An angle sensor must be held over a magnet on the end of a joint, centred within 0.2 mm. Measure from the arm's flat face and the joint's axis. The magnet's face is 31.6 mm above the arm. The sensor is 7 mm thick, has a 9.96 mm spigot and two M3 threads 24 mm apart, and works about 1.5 mm from the magnet. Around the axis runs a chain, out to 71 mm radius and up to 30 mm high, whose two strands lead down the arm with nearly 100 mm between them. Between the strands the arm has 4 mm pins 97 and 143 mm from the axis, and two M4 threads at 120 mm, 16 mm apart. The only load is the sensor's own weight and its cable. One a year.

The bracket has to start between the chain strands, climb, and reach over the chain to the axis. One strip of 2 mm 5052, 30 mm wide, does that with two bends.

The step stands 85 mm from the axis, 13 mm outside the chain. The top is 42 mm high, so the sensor hangs under it with 1.4 mm to the magnet.

Folding scatters by more than the 0.2 mm allowed. The holes that matter are therefore made in one jig after folding: the 10 mm pilot, the sensor's screw holes and both pin holes. The near pin hole is 4.03 mm and places the bracket. The far one is a slot, 4.03 mm wide and 5 mm long, that points at the near hole. It only aims the bracket, so a small error in pin distance doesn't jam it. The M4 holes have ordinary clearance and are cut flat.

A round far hole with room for that error, 4.13 mm, would let the bracket swing too much. The play at the pins, 0.015 and 0.065 mm each way, would grow to 0.015 + 0.08 x 97 / 46 = 0.18 mm at the axis. The spigot's 0.02 mm would make it 0.20 mm, which leaves nothing for errors of the jig and the pins. With the slot the play is 0.015 + 0.03 x 97 / 46 + 0.02 = 0.10 mm, and the other 0.10 mm is left for those errors.

The model, in FreeCAD:

```python
"""Encoder bracket."""

import FreeCAD as App
import Part
from FreeCAD import Vector

TRAY_BEND = 2
BRACKET_W, BRACKET_T, BRACKET_H, BRACKET_STEP, BRACKET_FOOT, BRACKET_NOSE = 30, 2, 42, -85, -150, 20
BRACKET_DOWEL_Y, ENCODER_PITCH, ENCODER_PILOT_D = (-97, -143), 24, 10  # dowels and pilot centre the encoder within 0.2
BRACKET_DOWEL_HOLE_D, BRACKET_SLOT_L = 4.03, 5  # the near dowel places the bracket; the far one only aims it, and stands in a slot that points at the first
CLEAR = {3: 3.4, 4: 4.5, 5: 5.5, 6: 6.6, 8: 9}


def pair(x, y):
    return [(-x, y), (x, y)]


def drill(piece, *patterns):
    """Cuts holes in the piece. Each pattern has its places, diameter, depth and top."""
    return piece.cut([Part.makeCylinder(d / 2, depth, Vector(x, y, top - depth))
                      for at, d, depth, top in patterns for x, y in at])


BRACKET_SCREW_AT, BRACKET_DOWEL_AT = pair(8, sum(BRACKET_DOWEL_Y) / 2), [(0, y) for y in BRACKET_DOWEL_Y]

BRACKET_JIG_HOLES = [(BRACKET_DOWEL_AT[:1], BRACKET_DOWEL_HOLE_D, BRACKET_T, BRACKET_T),
                     ([(0, 0)], ENCODER_PILOT_D, BRACKET_T, BRACKET_H),
                     ([(0, s * ENCODER_PITCH / 2) for s in (1, -1)], CLEAR[3], BRACKET_T, BRACKET_H)]


def make_encoder_bracket():
    m = BRACKET_T / 2
    left, right, under = BRACKET_STEP - m, BRACKET_STEP + m, BRACKET_H - BRACKET_T
    points = [Vector(-BRACKET_W / 2, y, z) for y, z in (
        (BRACKET_FOOT, 0), (right, 0), (right, under), (BRACKET_NOSE, under),
        (BRACKET_NOSE, BRACKET_H), (left, BRACKET_H), (left, BRACKET_T), (BRACKET_FOOT, BRACKET_T))]
    bracket = Part.Face(Part.makePolygon(points + points[:1])).extrude(Vector(BRACKET_W, 0, 0))
    # the inside and the outside of the two bends
    for radius, corners in ((TRAY_BEND, ((left, BRACKET_T), (right, under))),
                            (TRAY_BEND + BRACKET_T, ((right, 0), (left, BRACKET_H)))):
        bracket = bracket.makeFillet(radius, [
            e for e in bracket.Edges
            if any((e.CenterOfMass - Vector(0, y, z)).Length < 0.01 for y, z in corners)])

    bracket = drill(bracket, (BRACKET_SCREW_AT, CLEAR[4], BRACKET_T, BRACKET_T), *BRACKET_JIG_HOLES)

    # the far dowel's slot, cut in the same jig
    x, y = BRACKET_DOWEL_AT[1]
    r, end = BRACKET_DOWEL_HOLE_D / 2, BRACKET_SLOT_L / 2
    a, b = Vector(x + r, y - end + r, 0), Vector(x + r, y + end - r, 0)
    c, d = Vector(x - r, y + end - r, 0), Vector(x - r, y - end + r, 0)
    slot = Part.Wire([Part.LineSegment(a, b).toShape(),
                      Part.Arc(b, Vector(x, y + end, 0), c).toShape(),
                      Part.LineSegment(c, d).toShape(),
                      Part.Arc(d, Vector(x, y - end, 0), a).toShape()])
    return bracket.cut(Part.Face(slot).extrude(Vector(0, 0, BRACKET_T)))


result = make_encoder_bracket()
Part.show(result)
```
